The last moving part of a welding robot, to which the customer's tool is screwed. Depths are in mm behind the tool face.

- Tool side: ISO 9409-1-40-4-M6, that is four M6 on a 40 circle, a 25 H7 pilot bore, a 6 H7 dowel hole on the same circle, 50 outside.
- Fixed seal cap: front face at 12.5. In it a 35 × 52 × 7 lip seal, from 12.5 to 19.5. A 4 mm slot in its face, from 28 off the axis outward, lies opposite the tool's dowel hole when the axis is at zero.
- Crossed roller bearing 30 × 55 × 10, from 21 to 31, with a shim of 30.1 bore before it, 0.5 thick or as chosen so that the clamp ring nips the inner ring by 0.02.
- Clamp ring: bore 11, outside 37, from 31 to 34. Behind it the reducer's cup, also of 11 bore. Six M5 screws on a 19 circle and two 3 mm dowels, 21.5 apart, come through both.
- Load: 180 N, 80 ahead of the face and 80 off the axis; 33 N m of twist at peak.
- Grease behind, spatter in front.
- 1,200 yearly.

One solid piece carries tool, seal, bearing and reducer, so their centres cannot shift against each other. It is turned from quenched and tempered 42CrMo4: small threads are reused with each tool change, and the seal's track can be hardened and ground on the same piece.

The diameters step down from the tool: 50, then 35 for the seal, 30 for the bearing and 11 for a neck that centres clamp ring and cup. The step from 35 to 30 holds the shim and bearing. Turning cannot leave its inner corner sharp, and even a 0.2 radius there would hold the shim 0.06 off its seat, three times the nip. So the step's face has an undercut round the journal, 0.8 wide and 0.3 deep, with a corner radius of 0.2 at most, which stays below the seat. Outside it, 1.2 of flat face is left to bear the shim. The journal itself keeps its full diameter up to the face: a groove in it would be wider than the shim, which could drop in off centre and ride on the corner's radius. The clamp ring seats on the shoulder at the neck, so the cup's screws press on solid metal.

The 50 mm rim is 12 mm thick and starts 0.5 mm ahead of the seal cap. Its M6 threads are 7.5 mm deep and blind, and the 25 mm pilot is 5 mm deep, so no hole leads from the tool to the grease. A 4 mm slot in the rim takes a key for setting zero.

CAD program (FreeCAD, mm):

```python
"""Tool flange. It stands on its neck: z = 0 is the neck's end, and the tool face, from which the brief counts depths, is at z = 37."""

import FreeCAD as App
import Part
from FreeCAD import Vector
import math

FLANGE_X = 205
LEAD_IN = 0.5
PUSH = 0.01  # off a journal (g6), or on a seat (G7)
SHIM_T = 0.5
PITCH = {5: 0.8, 6: 1}
TAP_DRILL = {5: 4.2, 6: 5}
SET_DEPTH = 21.5
SET_BOSS_PCD = 19
SET_BORE = 11
CUP_SCREW, CUP_PIN, CUP_PIN_L, CUP_PIN_OUT, CUP_PINS = 5, 3, 12, 3.3, [(0, -10.75), (0, 10.75)]  # six screws and two dowels in the cup's boss
FLANGE_BEARING = (30, 55, 10)
FLANGE_SEAL = (35, 52, 7)
TOOL_DOWEL = (6, 12, 6)
WRIST_GAUGE = 4
SPLINE_X = 149.5
NOSE_TO = 184
TOOL_D, TOOL_PCD, TOOL_PILOT = 50, 40, 25  # ISO 9409-1-40-4-M6


def ring(z, pcd, count, start=0):
    angles = [math.radians(start + 360 * k / count) for k in range(count)]
    return [Vector(pcd / 2 * math.cos(a), pcd / 2 * math.sin(a), z) for a in angles]


def turned(*profile):
    """A solid of revolution about z from corners (radius, z)."""
    points = [Vector(-r, 0, z) for r, z in profile]
    face = Part.Face(Part.makePolygon(points + points[:1]))
    return face.revolve(Vector(0, 0, 0), Vector(0, 0, 1), 360)


def tapped_hole(screw, depth):
    """The room that a blind thread takes, down from z = 0."""
    r, core, top = screw / 2, TAP_DRILL[screw] / 2, 0.01
    end = -depth - 2.5 * PITCH[screw]
    return turned((0, top), (r, top), (r, -depth), (core, -depth), (core, end), (0, end - 0.6 * core))


BEARING_X = NOSE_TO - FLANGE_BEARING[2]
CUP_X = SPLINE_X + SET_DEPTH
TOOL_FROM = CUP_X - 3
TOOL_L = FLANGE_X - TOOL_FROM
TOOL_NECK = BEARING_X - TOOL_FROM
TOOL_PIN = (TOOL_PCD / 2, 0)
TWIST_PIN_OUT = CUP_PIN_OUT + BEARING_X - CUP_X
TOOL_SHOULDER = NOSE_TO + SHIM_T - TOOL_FROM
UNDERCUT_W, UNDERCUT_T = 0.8, 0.3  # in the shim's seat, round the journal: the outline runs on past the seat and back to it. The corner's radius, 0.2 at most, is not drawn


def make_tool_flange():
    neck = SET_BORE / 2 - 0.01
    journal = (FLANGE_BEARING[0] - PUSH) / 2
    undercut = journal + UNDERCUT_W
    seal = FLANGE_SEAL[0] / 2
    rim = TOOL_D / 2
    pilot = TOOL_PILOT / 2
    body = turned(
        (0, 0),
        (neck - LEAD_IN, 0), (neck, LEAD_IN), (neck, TOOL_NECK),
        (journal - LEAD_IN, TOOL_NECK), (journal, TOOL_NECK + LEAD_IN), (journal, TOOL_SHOULDER + UNDERCUT_T),
        (undercut, TOOL_SHOULDER + UNDERCUT_T), (undercut, TOOL_SHOULDER),
        (seal - LEAD_IN, TOOL_SHOULDER), (seal, TOOL_SHOULDER + LEAD_IN), (seal, TOOL_L - 12),
        (rim - LEAD_IN, TOOL_L - 12), (rim, TOOL_L - 12 + LEAD_IN), (rim, TOOL_L - LEAD_IN), (rim - LEAD_IN, TOOL_L),
        (pilot + LEAD_IN, TOOL_L), (pilot, TOOL_L - LEAD_IN), (pilot, TOOL_L - 5),
        (0, TOOL_L - 5),
    )

    # M5 threads, from the neck's side
    cup_thread = tapped_hole(CUP_SCREW, 8).rotated(Vector(0, 0, 0), Vector(1, 0, 0), 180)
    cuts = [cup_thread.translated(p) for p in ring(TOOL_NECK, SET_BOSS_PCD, 6)]

    # M6 threads, from the tool face
    tool_thread = tapped_hole(6, 7.5)
    cuts += [tool_thread.translated(p) for p in ring(TOOL_L, TOOL_PCD, 4, 45)]

    # cup dowel holes
    depth = CUP_PIN_L - TWIST_PIN_OUT
    cuts += [Part.makeCylinder(CUP_PIN / 2, depth + 0.01, Vector(x, y, TOOL_NECK - 0.01)) for x, y in CUP_PINS]

    # dowel hole
    d, length, out = TOOL_DOWEL
    depth = length - out
    cuts.append(Part.makeCylinder(d / 2, depth + 0.01, Vector(*TOOL_PIN, TOOL_L - depth)))

    # zero slot, with a round end
    r, z = WRIST_GAUGE / 2, TOOL_L - 12.5
    x0, x1 = -rim - 5, -rim + 5 - r
    centre, up = Vector(x1, 0, z), Vector(0, 0, 1)
    slot = Part.Wire([
        Part.makeLine(Vector(x0, -r, z), Vector(x1, -r, z)),
        Part.makeCircle(r, centre, up, -90, 0),
        Part.makeCircle(r, centre, up, 0, 90),
        Part.makeLine(Vector(x1, r, z), Vector(x0, r, z)),
        Part.makeLine(Vector(x0, r, z), Vector(x0, -r, z)),
    ])
    cuts.append(Part.Face(slot).extrude(Vector(0, 0, 13.5)))

    for tool in cuts:
        body = body.cut(tool)
    return body


result = make_tool_flange()
Part.show(result)
```
